Houses the 480 V terminals of a 12 kW pump heater, indoors. Datum: centre of the back's outer face; x sideways, y towards the heater conduit, z outward, in mm.
- Bracket: four M6 bolts at (±86, −72) and (±86, 60).
- Heater conduit: 33.4 outside, through the +y wall, 95 from the back.
- Terminal block: 160 × 44, 36 high, on M5 studs at (±72, −35).
- One M5 earth stud inside.
- Site supply: 3/4 or 1 inch conduit, 26.7 or 33.4 outside, from any side.
- A flat screwed cover, removed for wiring.
- Twelve stiff heater leads and the supply must bend inside.
- 60 a year.

Supply may come from any side, so each wall gets four knockouts, two of 27.5 mm and two of 35 mm. They sit 29 mm from the back and are pushed in by 0.6 mm, which leaves 0.9 mm of the sheet's thickness holding. Held all round, that would be too much to knock out: at about 250 N/mm² in shear, a 35 mm disk takes π × 35 × 0.9 × 250 = 25 kN, and the wall would buckle first. So each ring is sheared right through except at two ties 2 mm wide, which hold 2 × 2 × 0.9 × 250 = 0.9 kN and give way to a hammer and punch.

The box is 1.5 mm steel, punched flat on a turret and then bent. It measures 203 × 203 mm, room for the 160 mm block and the bolts beside it. A depth of 152 mm leaves 57 mm beyond the conduit's axis for leads to turn. The conduit's own hole is 34.5 mm.

Two walls carry 20 mm lips with four 6.4 mm holes for clinch nuts, so the cover's screws find real thread in thin sheet. The earth stud goes at (60, 55), clear of the block. Corner reliefs let the bends close without welding; they stay open, so this is a box for dry rooms.

The part in build123d (millimetres):

```python
"""Junction box."""

from itertools import pairwise
from math import copysign
from build123d import *

SHEET = 1.5
BOX_W = 203
BOX_DEEP = 152
BOX_R = 294
BOX_LIP = 20
BOX_END, BOX_RELIEF = BOX_W / 2 - SHEET - 0.3, 4
KNOCKOUT_IN, KNOCKOUT_H, KNOCKOUTS = 29, 0.6, [(-63, 27.5), (-21, 35), (21, 27.5), (63, 35)]  # single rings
KNOCKOUT_SLIT, KNOCKOUT_TIE = 0.2, 2  # each ring is sheared through except at two ties
BOX_BOLTS = [(x, y) for x in (-86, 86) for y in (-72, 60)]
LID_SCREWS = [(x, y) for y in (-90, 90) for x in (-76, 76)]
BOX_STUDS = [(-72, -35), (72, -35), (60, 55)]
CONDUIT_HOLE = 34.5
CONDUIT_R = 389
DOWN = (Align.CENTER, Align.CENTER, Align.MAX)
CUT = Mode.SUBTRACT


def radial(angle, r=0, s=0, z=0):
    """A plane that faces outward, within a piece."""
    return Plane(Rot(0, 0, angle) * Pos(r, s, z) * Plane.YZ.location)


def section(points, t, r):
    """Bent or spun sheet: it lies to the right of the line through the points."""
    near = [Vector(p) for p in points]
    sides = [(b - a).normalized().cross(Vector(0, 0, 1)) for a, b in pairwise(near)]
    far = [p + (a + b) * t / (1 + a.dot(b)) for p, a, b in zip(near, sides[:1] + sides, sides + sides[-1:])]
    with BuildSketch() as s:
        Polygon(*far, *near[::-1], align=None)
        for p, q, (a, b) in zip(near[1:], far[1:], pairwise(sides)):
            fillet(s.vertices().sort_by_distance(p)[0], r)
            fillet(s.vertices().sort_by_distance(q)[0], r + copysign(t, a.cross(b).Z))
    return s.sketch


def box_walls(plane, points, half):
    with BuildPart() as p:
        with BuildSketch(plane):
            add(section(points, SHEET, SHEET))
        extrude(amount=half, both=True)
        with Locations(plane.offset(BOX_W / 2), plane.offset(-BOX_W / 2)):
            Box(2 * BOX_W, 2 * BOX_RELIEF, 2 * BOX_RELIEF, mode=CUT)
    return p.part


half, deep, lip = BOX_W / 2 - SHEET, BOX_DEEP - SHEET, BOX_W / 2 - BOX_LIP
with BuildPart() as p:
    add(box_walls(Plane.XZ, [(-half, BOX_DEEP), (-half, SHEET), (half, SHEET), (half, BOX_DEEP)], BOX_W / 2))
    add(box_walls(Plane.YZ, [(-lip, deep), (-half, deep), (-half, SHEET), (half, SHEET), (half, deep), (lip, deep)], BOX_END))
    for d, z, places in ((7, 0, BOX_BOLTS), (5, 0, BOX_STUDS), (6.4, BOX_DEEP, LID_SCREWS)):
        with Locations((0, 0, z)), Locations(*places):
            Cylinder(d / 2, 4 * SHEET, mode=CUT)
    with Locations(radial(90, half, 0, CONDUIT_R - BOX_R)):
        Cylinder(CONDUIT_HOLE / 2, 4 * SHEET, mode=CUT)
    for s, d in KNOCKOUTS:
        for r, mode in ((half, Mode.ADD), (BOX_W / 2, CUT)):
            with Locations(*[radial(a, r, -s, KNOCKOUT_IN) for a in range(0, 360, 90)]):
                Cylinder(d / 2, KNOCKOUT_H, align=DOWN, mode=mode)
        with BuildSketch(*[radial(a, BOX_W / 2, -s, KNOCKOUT_IN) for a in range(0, 360, 90)]):
            Circle((d + KNOCKOUT_SLIT) / 2)
            Circle((d - KNOCKOUT_SLIT) / 2, mode=CUT)
            Rectangle(KNOCKOUT_TIE, 2 * d, mode=CUT)
        extrude(amount=-2 * SHEET, mode=CUT)

result = p.part
```
